- A toothed sheet for the two rotor cores of a stepper motor with two phases and 200 steps a turn.
- Each core is a locked pack, 11.5 mm high, from 0.5 mm strip: 22 of these sheets and, next to the magnet, an end sheet of its own. That one has four 1.98 mm holes right through it, on a 15 mm square, so that the core ends flat.
- Around it: a stator bore of 33.8 mm, with an air gap of 0.08 mm.
- Through it: a shaft turned to 9.97 mm, knurled to 10.05 mm near the rotor's middle, with one flat 4.47 mm from the axis. The flat sets the core's angle.
- The cores face each other across a ring magnet, 32 mm in diameter, and a shaft collar of 11.8 mm.
- The second core must stand half a tooth pitch from the first, on the same flat.
- Up to 3,000 rpm; 0.99 N m from both cores together.
- 880,000 sheets a year, and one die should serve both cores.

Two phases take four steps for each tooth, so 200 steps need 50 teeth, 7.2° apart.

The half-pitch offset comes from the bore. Its flat lies a quarter pitch, 1.8°, off the nearest groove. A core that is turned over lies a quarter pitch off the other way, and the two differ by 3.6°. One stamping die in M400-50A steel therefore makes both.

The outside is 33.64 mm, ground once the core is on the shaft, since punching alone would not hold a 0.08 mm gap. The grooves are 1.3 mm wide and 0.7 mm deep, which leaves teeth 0.81 mm wide. Their rounded bottoms keep steel at the roots for the flux, and the roots lie on 32.24 mm, just outside the magnet.

The bore is 10 mm, 0.03 mm over the turned seat and 0.05 mm under the knurl. Its flat at 4.45 mm is 0.02 mm tight on the shaft's. Four half-sheared pegs on a 15 mm square lock the pack, well outside the collar. They rise 0.25 mm toward the magnet, and the last ones stay within the end sheet's holes.

CAD program (CadQuery, mm):

```python
"""Rotor lamination."""

import math
import cadquery as cq

SHEET = 0.5
BORE_D = 33.8
TEETH = 50
TOOTH_PITCH = 360 / TEETH
TOOTH_GAP = 1.3
TOOTH_DEPTH = 0.7
TOOTH_R = 0.6  # round-bottomed grooves leave steel for the flux at the teeth's roots
LOCK_D = 2  # half-sheared pegs that lock the core's sheets together
LOCK_PIT_D = LOCK_D - 0.02
LOCK_H = 0.25
AIR_GAP = 0.08
ROTOR_D = BORE_D - 2 * AIR_GAP
CORE_LOCK_PITCH = 15  # the square of a core's four pegs
CORE_BORE = 10
CORE_FLAT = 4.45  # from the axis; clocks the cores


def rotor_sheet():
    """The teeth lie a quarter pitch off the flat, so a core that is turned over is offset by half a pitch."""
    half_flat = math.sqrt((CORE_BORE / 2) ** 2 - CORE_FLAT**2)
    bore = (
        cq.Workplane("XY")
        .moveTo(CORE_FLAT, -half_flat)
        .threePointArc((-CORE_BORE / 2, 0), (CORE_FLAT, half_flat))
        .close()
        .extrude(SHEET)
    )
    groove = cq.Sketch().rect(2 * TOOTH_DEPTH, TOOTH_GAP).vertices().fillet(TOOTH_R).reset()
    return (
        cq.Workplane("XY")
        .circle(ROTOR_D / 2)
        .extrude(SHEET)
        .polarArray(ROTOR_D / 2, TOOTH_PITCH / 4, 360, TEETH)
        .placeSketch(groove)
        .cutBlind(SHEET)
        .cut(bore)
    )


pegs = (
    cq.Workplane("XY")
    .rarray(CORE_LOCK_PITCH, CORE_LOCK_PITCH, 2, 2)
    .circle(LOCK_D / 2)
    .extrude(SHEET + LOCK_H)
)
pits = (
    cq.Workplane("XY")
    .rarray(CORE_LOCK_PITCH, CORE_LOCK_PITCH, 2, 2)
    .circle(LOCK_PIT_D / 2)
    .extrude(LOCK_H)
)

result = rotor_sheet().union(pegs).cut(pits)
```
